This is the fixed foot of a cleanroom robot arm. It carries the shoulder drive and takes in the cables. Datum: shoulder axis at the mounting face, x to the rear.

- Stand: M10 at x −45 and 105, y ±75; 8 mm pins at x −45, y ±56. Pad 220 × 200 mm.
- Drive: spigot 129.8 × 4 mm seated at z 163 under a 135 mm shoulder; eight M5 on 120 mm from 22.5°; 4 mm dowels at y ±60. Below hang a 100 × 6 mm flange and an 80 mm square motor, to z 42.
- Cable plate 51 × 110 mm at x 110, underside z 161.5; M4 at x 92 and 122, y ±49.
- Rear panel 114 × 134 mm, middle z 82, seat x 135.5; M4 at y ±51, z 22, 82, 142.
- Stop pins, 12 mm, at x 69.6, y ±51.5, tops at z 178; over each an 18 × 16 mm urethane cap, seated at z 164.
- Tilt 241 N m, torque 127 N m.
- Inside under suction.
- Earth screw M4 in the floor at x 113, y 0, on bare metal.
- 400 a year.

The foot has to be a stiff, closed box with seats on three sides. At 400 a year that is a sand casting in A356 round one core, milled from below, above and behind, then painted, with the floor masked round the earth screw. It is cast on its side, so 1.2° of draft falls away from the middle plane.

The side walls are 6 mm. Under the drive the deck is 11 mm thick, for the M5 threads. A 102 mm bore, notched for the motor's corners, passes the drive. In the floor, an 86 mm square opening is closed by a recessed lid. The drive bears only at z 163: the rim round it is faced at z 166, 1 mm under the shoulder.

The underside is relieved by 1 mm between y ±64, so the base stands on two side strips. Tilting sideways about the foot's edge, two bolts share 241 / 0.162 m, about 740 N each. Bosses under the deck hold each stop pin over 22 mm.

The part in build123d (millimetres):

```python
"""Base."""

from functools import cache
from math import cos, radians, sin, tan
from typing import NamedTuple
from build123d import *

class Holes(NamedTuple):
    """Like holes that enter the face at z and run the given way along it."""
    at: list
    d: float
    z: float
    depth: float
    way: int = -1
    kind: str = "through"  # through, tapped, tapped through, reamed, reamed through or counterbore


def polar(r, angle):
    return r * cos(radians(angle)), r * sin(radians(angle))


def circle_of(count, pcd, start=0, x=0):
    return [(x + u, v) for u, v in (polar(pcd / 2, start + 360 * k / count) for k in range(count))]


def both_sides(*places):
    return [(x, side * y) for x, y in places for side in (-1, 1)]


PITCH = {3: 0.5, 4: 0.7, 5: 0.8, 6: 1, 8: 1.25, 10: 1.5, 32: 1.5}
CLEAR = {3: 3.4, 4: 4.5, 5: 5.5, 6: 6.6, 10: 11}
STOCK, CAST_FILLET = 2, 3  # on cast faces that are machined; in cast corners
GASKET_GAP = 1
BASE_FRONT, BASE_REAR, BASE_HALF, BASE_TOP, BASE_DRAFT = -58.5, 138, 64.5, 166.5, 1.2
BASE_BLEND, BASE_CORNER, BASE_EDGE = 25, 4, 2.5
BASE_WALL, BASE_REAR_WALL, BASE_FLOOR, BASE_DECK = 6, 10, 10, 152
FOOT_HALF, FOOT_TOP, FOOT_CORNER, FOOT_PAD, FOOT_PAD_W = 87, 13.5, 11, 9, 20.8  # the pads take ISO 7089 washers for M10
FOOT_RELIEF, FOOT_RELIEF_HALF = 1, 64
COLLAR_R, COLLAR_Z, COLLAR_TAPER, COLLAR_SLOPE, COLLAR_BLEND = 67.5, 149, 11, 34, 6
FOOT_HOLES = Holes(both_sides((-45, 75), (105, 75)), CLEAR[10], 0, FOOT_PAD, 1)  # M10 on a 150 mm square
FOOT_PIN, FOOT_SLOT = Holes([(-45, 56)], 8, 0, FOOT_TOP, 1, "reamed through"), 4  # for the table's two pins: a hole, and across from it a slot of this travel
RING_Z = 163
RING_SPIGOT = 130
RING_SPIGOT_T = 4
RIM_Z, RIM_CUT = RING_Z + RING_SPIGOT_T - 1, 2 * COLLAR_R + 2  # the cast top is faced 1 under the ring's shoulder, so that the ring bears on its seat alone
J1_FLANGE_D = 100
MOTOR_OPENING, MOTOR_OPENING_R = (86, 86), 12  # in deck and floor
FLOOR_LID, FLOOR_LID_R, FLOOR_LID_Z = (102, 102), 20, 5
FLOOR_HOLES = Holes(circle_of(4, 94), 3, FLOOR_LID_Z, BASE_FLOOR - FLOOR_LID_Z, 1, "tapped through")
RING_BOLTS = circle_of(8, 120, 22.5)  # outside the reducer, so that the J1 drive lifts out whole
BASE_RING_HOLES = Holes(RING_BOLTS, 5, RING_Z, 14.5, -1, "tapped")
BASE_RING_PINS = Holes(both_sides((0, 60)), 3.98, RING_Z, 8, -1, "reamed")  # tight on two dowels of 4 m6, which place and clock the ring
BUFFER_D = 18
BUFFER_Z = 164
POST, POST_BOSS, POST_BOSS_Z = (12, 36), 24, 138  # a hardened dowel in the cap, and its boss under the deck
BUFFER_HOLES = Holes(both_sides((69.6, 51.5)), POST[0] - 0.03, BUFFER_Z, BUFFER_Z - POST_BOSS_Z, -1, "reamed through")
BASE_EARTH = Holes([(113, 0)], 4, FOOT_RELIEF, BASE_FLOOR - FOOT_RELIEF, 1, "tapped through")
TOP_PLATE_X = 110
TOP_PLATE = (51, 110)
TOP_PLATE_R = 6
TOP_PLATE_Z = 161.5
TOP_OPENING_X, TOP_OPENING, TOP_OPENING_R, TOP_OPENING_Z = 115, (35, 68), 11, 136
TOP_SEAT_Z = TOP_PLATE_Z - GASKET_GAP
TOP_PLATE_HOLES = Holes(both_sides((92, 49), (122, 49)), 4, TOP_SEAT_Z, TOP_SEAT_Z - BASE_DECK, -1, "tapped through")
PANEL_X = 135.5
PANEL_Z = 82
WINDOW, WINDOW_R, RECESS_ROOM = (92, 120), 10, 0.5  # the window is cored small, and milled true to the panel's screws
PANEL_SCREWS = [(u, v) for u in (-51, 51) for v in (-60, 0, 60)]
PANEL_HOLES = Holes([(u, PANEL_Z + v) for u, v in PANEL_SCREWS], 4, PANEL_X, PANEL_X - BASE_REAR + BASE_REAR_WALL, -1, "tapped through")


def disc(d, z0, z1, at=((0, 0),), mode=Mode.ADD):
    with Locations(*[(x, y, (z0 + z1) / 2) for x, y in at]):
        Cylinder(d / 2, abs(z1 - z0), mode=mode)


def bore(d, z0, z1, at=((0, 0),)):
    disc(d, z0, z1, at, Mode.SUBTRACT)


def block(x0, x1, y0, y1, z0, z1, mode=Mode.ADD):
    with Locations(((x0 + x1) / 2, (y0 + y1) / 2, (z0 + z1) / 2)):
        Box(abs(x1 - x0), abs(y1 - y0), abs(z1 - z0), mode=mode)


def pad(face, z0, z1, draft=0, mode=Mode.ADD):
    """The face, laid at z0 and drawn to z1; with draft it narrows on the way."""
    laid = face.moved(Pos(0, 0, z0))
    if z1 < z0:
        laid = Sketch([-f for f in laid.faces()])
    extrude(laid, abs(z1 - z0), taper=draft, mode=mode)


def pocket(face, z0, z1, draft=0):
    pad(face, z0, z1, draft, Mode.SUBTRACT)


def outline(points, plane=Plane.XY):
    with BuildSketch(plane) as sketch:
        Polygon(*points, align=None)
    return sketch.sketch


def turned(profile, mode=Mode.ADD, x=0):
    """A profile of (radius, z), revolved about the upright at x."""
    revolve(outline([(x + r, z) for r, z in profile], Plane.XZ), Axis((x, 0, 0), (0, 0, 1)), mode=mode)


def tap_drill(d):
    return round(d - PITCH[d] + 0.01, 1)


def drill_depth(holes):
    return holes.depth + {"tapped": 2.5 * PITCH.get(holes.d, 0), "reamed": 1}.get(holes.kind, 0)


def drill(*patterns, plane=Plane.XY):
    cutters = []
    for holes in patterns:
        steps = [(holes.d, holes.depth)]
        if holes.kind in ("tapped", "reamed"):
            steps.append((tap_drill(holes.d) if holes.kind == "tapped" else round(holes.d - 0.2, 1), drill_depth(holes)))
        for x, y in holes.at:
            mouth = Plane(plane.from_local_coords((x, y, holes.z)), plane.x_dir, plane.z_dir * holes.way)
            cutters += [Solid.make_cylinder(d / 2, depth, mouth) for d, depth in steps]
    add(cutters, mode=Mode.SUBTRACT)


def box_face(size, r, x=0, y=0):
    with BuildSketch() as sketch:
        with Locations((x, y)):
            RectangleRounded(*size, r)
    return sketch.sketch


def slot_face(d, length, at, turn=0):
    with BuildSketch() as sketch:
        with Locations(*at):
            SlotCenterToCenter(length, d, rotation=turn)
    return sketch.sketch


def base_plan(inset=0, rear=0):
    """Round at the front with a flat on it, square at the rear."""
    half, lean = BASE_HALF - inset, tan(radians(BASE_DRAFT))
    front, back = BASE_FRONT + inset, BASE_REAR - rear
    with BuildSketch() as plan:
        Circle(half)
        Rectangle(back, 2 * half, align=(Align.MIN, Align.CENTER))
        add(foot_plan(front, back, 0 if inset else lean), mode=Mode.INTERSECT)
        fillet([v for v in plan.vertices() if v.X < -1 and abs(v.Y) > 1], BASE_BLEND)
        fillet([v for v in plan.vertices() if v.X > 1 and abs(v.Y) > 1], BASE_CORNER)
    return plan.sketch


def foot_plan(front, back, lean):
    shift = FOOT_HALF * lean
    return outline([(front, 0), (front + shift, -FOOT_HALF), (back - shift, -FOOT_HALF), (back, 0), (back - shift, FOOT_HALF), (front + shift, FOOT_HALF)])


def gabled(top, half, bottom):
    """A block along x whose top falls by the draft to both sides."""
    fall = half * tan(radians(BASE_DRAFT))
    end = outline([(-half, bottom), (half, bottom), (half, top - fall), (0, top), (-half, top - fall)], Plane.YZ)
    return extrude(end, 2 * BASE_REAR, both=True, mode=Mode.PRIVATE)


def rear_window(stock=0):
    return box_face([side - 2 * stock for side in WINDOW], WINDOW_R - stock, 0, PANEL_Z)


def foot_slot():
    (x, y), = FOOT_PIN.at
    return slot_face(FOOT_PIN.d, FOOT_SLOT, [(x, -y)], 90)


def base_collar():
    """A cone, blended into the body, swells to the ring's diameter."""
    flare, top = tan(radians(COLLAR_SLOPE)), COLLAR_Z + 8
    root = COLLAR_Z - COLLAR_TAPER / flare
    with BuildPart() as blend:
        turned([(0, root), (COLLAR_R - COLLAR_TAPER, root), (COLLAR_R + 8 * flare, top), (0, top)])
        pad(base_plan(), root - 10, top)
        fillet([e for e in blend.edges() if root < e.bounding_box().min.Z < COLLAR_Z and e.bounding_box().max.Z < top + 0.1 and e.geom_type != GeomType.LINE], COLLAR_BLEND)
        disc(2 * COLLAR_R - 2.2, root - 10, top, mode=Mode.INTERSECT)
    with BuildPart() as collar:
        turned([(0, root), (COLLAR_R - COLLAR_TAPER, root), (COLLAR_R, COLLAR_Z), (COLLAR_R, BASE_TOP + 1), (0, BASE_TOP + 1)])
        fillet(collar.edges().filter_by(GeomType.CIRCLE).sort_by(Axis.Z)[1], COLLAR_BLEND)
        add(gabled(BASE_TOP, FOOT_HALF, 0), mode=Mode.INTERSECT)
        add(blend.part)
    return collar.part


@cache
def base_skin(bottom=0):
    with BuildSketch() as foot:
        add(foot_plan(BASE_FRONT, BASE_REAR, tan(radians(BASE_DRAFT))))
        fillet([v for v in foot.vertices() if abs(v.Y) > 1], FOOT_CORNER)
    with BuildSketch() as waste:
        Rectangle(6 * BASE_REAR, 4 * FOOT_HALF)
        add(foot.sketch, mode=Mode.SUBTRACT)
    with BuildPart() as skin:
        pad(base_plan(), bottom, BASE_TOP + 1)
        add(gabled(BASE_TOP, FOOT_HALF, bottom - 1), mode=Mode.INTERSECT)
        add(gabled(FOOT_TOP, FOOT_HALF + 20, bottom))
        split(bisect_by=Plane.XZ)
        round_about = [e for e in skin.edges() if -BASE_HALF - 1 < e.center().Y < -1 and abs(e.center().X) < BASE_REAR + 1 and e.bounding_box().size.Z < 2]
        fillet([e for e in round_about if e.center().Z > BASE_DECK], BASE_EDGE)
        fillet([e for e in round_about if abs(e.center().Z - FOOT_TOP) < 2], CAST_FILLET)
        pocket(waste.sketch, bottom, FOOT_TOP + 2 * CAST_FILLET)
        mirror(about=Plane.XZ)
        add(base_collar())
        for x, y in FOOT_HOLES.at:
            out = FOOT_HALF - abs(y)
            pocket(slot_face(FOOT_PAD_W, 2 * out, [(x, y + out * y / abs(y))], 90), FOOT_PAD, FOOT_TOP + 2 * CAST_FILLET)
    return skin.part


@cache
def base_room():
    with BuildPart() as room:
        pad(base_plan(BASE_WALL, BASE_REAR_WALL), BASE_FLOOR, BASE_DECK)
        for x, y in BUFFER_HOLES.at:
            pocket(slot_face(POST_BOSS, POST_BOSS, [(x, y + POST_BOSS / 2 * y / abs(y))], 90), POST_BOSS_Z, BASE_DECK)
        levels = room.edges().group_by(Axis.Z)
        fillet(levels[0] + levels[-1], CAST_FILLET)
        pad(box_face(MOTOR_OPENING, MOTOR_OPENING_R), -STOCK, BASE_TOP + 1)
        extrude(rear_window(STOCK).moved(Plane.YZ.offset(BASE_REAR + 1).location), -BASE_REAR_WALL - 2)
    return room.part


def recess(size):
    return [v + 2 * RECESS_ROOM for v in size]


def top_recess():
    """It runs out at the rear."""
    long, wide = recess(TOP_PLATE)
    return box_face((long + 2 * TOP_PLATE_R, wide), TOP_PLATE_R + RECESS_ROOM, TOP_PLATE_X + TOP_PLATE_R)


with BuildPart() as base:
    add(base_skin())
    add(base_room(), mode=Mode.SUBTRACT)
    block(BASE_FRONT - 1, BASE_REAR + 1, -FOOT_RELIEF_HALF, FOOT_RELIEF_HALF, 0, FOOT_RELIEF, Mode.SUBTRACT)
    bore(RING_SPIGOT, RING_Z, BASE_TOP)
    bore(RIM_CUT, RIM_Z, BASE_TOP + 1)
    bore(BUFFER_D + 2 * RECESS_ROOM, BUFFER_Z, BASE_TOP, BUFFER_HOLES.at)
    bore(J1_FLANGE_D + 2, BASE_DECK - CAST_FILLET, RING_Z)
    pocket(top_recess(), TOP_SEAT_Z, BASE_TOP)
    pocket(box_face(TOP_OPENING, TOP_OPENING_R, TOP_OPENING_X), TOP_OPENING_Z, TOP_SEAT_Z)
    block(PANEL_X, BASE_REAR + 1, -FOOT_HALF - 1, FOOT_HALF + 1, 0, BASE_TOP, Mode.SUBTRACT)
    extrude(rear_window().moved(Plane.YZ.offset(BASE_REAR).location), -BASE_REAR_WALL - 1, mode=Mode.SUBTRACT)
    pocket(box_face(recess(FLOOR_LID), FLOOR_LID_R + RECESS_ROOM), 0, FLOOR_LID_Z)
    pocket(foot_slot(), 0, FOOT_TOP + CAST_FILLET)
    drill(FLOOR_HOLES, BASE_EARTH, FOOT_HOLES, FOOT_PIN, BASE_RING_HOLES, BASE_RING_PINS, BUFFER_HOLES, TOP_PLATE_HOLES)
    drill(PANEL_HOLES, plane=Plane.YZ)

result = base.part
```
